Design the housing for the drive bearings on top of a vacuum capacitor. Take the flat copper floor it stands on as zero. The floor is open inside 25 mm diameter. A bronze neck, M20 × 1, rises 4.75 above it on the axis, and may sit 0.4 off the floor's centre.

It holds a thrust ball bearing, 7 × 17 × 6, with its top at 40, and below that a bush, 6 × 8 × 4, with a 12 × 1 flange at its lower end. A shim and a circlip turn under the bush, down to 28.1, within 12 mm diameter. A nut with an 18 mm head slides below and must be stopped with its top at 27.5.

The load is 165 N downward, 310 N upward at the stop, and 100 N sideways, 18 above the top. 24 cm³ of air must get in or out in 2.5 s. A 45 mm hole in a conductor surrounds it. 2,000 a year.

The loads are small and everything has to share one axis, so the cap is turned from aluminium 6061, with the thread and the bush's seat cut from the same end.

It is 29 across. This gives a 2 mm wide foot outside the 25 opening, still 1.6 when off centre, and passes the conductor's hole easily. The downward load goes through that foot straight into the floor. The M20 × 1 thread, 5.5 long, holds the cap down.

The pocket for the bearing is 17.05 wide and 6 deep. Under it a 3 mm web holds the bush. Below the web, a recess of 14 gives the flange, shim and circlip room, and its shoulder at 27.5 is the nut's stop. The bore below is 19, half a millimetre clear of the nut.

A 1.5 mm hole opens into the thread relief, above the neck. The air passes it at about 5 m/s. The top narrows in a cone, 4 high.

CAD program (OpenSCAD, mm):

```openscad
// Cap.

$fn = 96;

NECK_D = 20;
PITCH = 1;
RELIEF_W = 2;
CHAMFER = 0.3;
CAP_D = 29;
CAP_H = 40;
CAP_CONE_H = 4;
CAP_CONE_ANGLE = 30;
CAP_THREAD_L = 5.5;
RECESS_D = 14;
RECESS_H = 3.5;
VENT_D = 1.5;
BEARING_D = 17;  // miniature thrust ball bearing F7-17M
BEARING_H = 6;
POCKET_D = BEARING_D + 0.05;
BUSH_D = 8;
BUSH_L = 4;
BUSH_T = 1;
BUSH_CHAMFER = 0.6;
WEB_H = CAP_H - BEARING_H - BUSH_L + BUSH_T;
CEILING_H = WEB_H - RECESS_H;
eps = 0.01;

module profile() {
    polygon([
        // outside
        [NECK_D / 2, 0],
        [CAP_D / 2, 0],
        [CAP_D / 2, CAP_H - CAP_CONE_H],
        [CAP_D / 2 - CAP_CONE_H * tan(CAP_CONE_ANGLE), CAP_H],
        // bearing pocket
        [POCKET_D / 2 + CHAMFER, CAP_H],
        [POCKET_D / 2, CAP_H - CHAMFER],
        [POCKET_D / 2, CAP_H - BEARING_H],
        // bush hole
        [BUSH_D / 2, CAP_H - BEARING_H],
        [BUSH_D / 2, WEB_H + BUSH_CHAMFER],
        [BUSH_D / 2 + BUSH_CHAMFER, WEB_H],
        // recess
        [RECESS_D / 2, WEB_H],
        [RECESS_D / 2, CEILING_H],
        // neck bore
        [NECK_D / 2 - PITCH / 2, CEILING_H],
        [NECK_D / 2 - PITCH / 2, CAP_THREAD_L + RELIEF_W],
        // thread relief
        [NECK_D / 2 + CHAMFER, CAP_THREAD_L + RELIEF_W],
        [NECK_D / 2 + CHAMFER, CAP_THREAD_L],
        [NECK_D / 2, CAP_THREAD_L]
    ]);
}

difference() {
    rotate_extrude() profile();

    // vent, through one side only
    translate([0, 0, CAP_THREAD_L + RELIEF_W / 2])
        rotate([0, 90, 0])
            cylinder(d = VENT_D, h = CAP_D / 2 + eps);
}
```
